The outer half of a crane leg's shin guides a slider of 114.3 × 139.7 mm with 29 mm corners, whose foot pin stands 1,310 mm out when extended. From the knee pivot, along the shin and square above it, the slider's axis runs 105 up; 30 mm pins cross the shin at 82/82 or, for a steeper stance, 42/108, and at 830/105 to lock the slide; an M12 stop screw at 510 and an M18 sensor at 460 reach the slider from below, the knee's stop face lies 35 behind the pivot, its side plates are welded on as far as 200 out, and a handle on the slider stops against the sleeve's end at 865, round which a band 70 long is welded. The foot pushes up with 26 kN while the shin slopes 46.5° down, outdoors; 600 a year.

The slider needs a close, smooth bore over its whole length, so I take a cold-drawn S355 profile, 127 × 152.4 mm with a 5.56 mm wall and 35 mm outer corners. It leaves the slider about 0.8 mm on each side. The tube is sawn to 900 mm, from the knee's stop face to the handle.

Across the shin, the foot load is 26 × cos 46.5° = 17.9 kN. Where the knee's side plates end, 1.11 m from the foot, it bends the tube with 19.9 kN m. On a section modulus of about 110 cm³ that is 181 MPa, roughly half of yield.

The lock pins pass through 30.5 mm cross holes. The stop screw and sensor get clearance holes of 13.5 and 19 mm in the bottom wall only; that wall is too thin for their threads, which must be added outside.

The model, in CadQuery:

```python
"""Sleeve tube. x runs from the knee pivot; z = 0 is the tube's own axis, 105 above the pivot."""

import math

import cadquery as cq

CLEAR = {3: 3.2, 4: 4.5, 6: 6.6, 8: 9, 10: 11, 12: 13.5, 16: 17.5, 18: 19, 20: 21, 24: 25}
SMALL_PIN = 30
LEG_WALL = 5.56
SLEEVE, SLEEVE_H, SLEEVE_R = 127, 152.4, 35  # cold-drawn telescoping profile with broad round corners
SLEEVE_FROM = -35
SLEEVE_TO = 865
SHIN_OFFSET = 105
BAND_L = 70
KNEE_LOCK = (82, 82)
KNEE_STEEP = 24  # a second working hole in the shin sets it that much steeper
SLIDE_LOCK_U = SLEEVE_TO - BAND_L / 2
SLIDE_STOP_U = 510
SLIDE_SENSOR_U = 460


def rounded_bar(width, height, radius, start, end):
    """Solid bar along X with rounded long edges."""
    return (
        cq.Workplane("YZ", origin=(start, 0, 0))
        .rect(width, height)
        .extrude(end - start)
        .edges("|X")
        .fillet(radius)
    )


def pitched(at, angle):
    """The point (x, z) swung up about the pivot by angle."""
    a = math.radians(angle)
    x, z = at
    return x * math.cos(a) - z * math.sin(a), x * math.sin(a) + z * math.cos(a)


KNEE_LOCKS = [pitched(KNEE_LOCK, angle) for angle in (0, KNEE_STEEP)]

tube = rounded_bar(SLEEVE, SLEEVE_H, SLEEVE_R, SLEEVE_FROM, SLEEVE_TO).cut(
    rounded_bar(
        SLEEVE - 2 * LEG_WALL, SLEEVE_H - 2 * LEG_WALL, SLEEVE_R - LEG_WALL, SLEEVE_FROM, SLEEVE_TO
    )
)

pins = (
    cq.Workplane("XZ")
    .pushPoints([(SLIDE_LOCK_U, 0)] + [(u, w - SHIN_OFFSET) for u, w in KNEE_LOCKS])
    .circle(SMALL_PIN / 2 + 0.25)
    .extrude(SLEEVE / 2, both=True)
)
tube = tube.cut(pins)

for d, u in ((12, SLIDE_STOP_U), (18, SLIDE_SENSOR_U)):
    tube = tube.cut(
        cq.Workplane("XY", origin=(u, 0, -SLEEVE_H / 2)).circle(CLEAR[d] / 2).extrude(LEG_WALL)
    )

result = tube
```
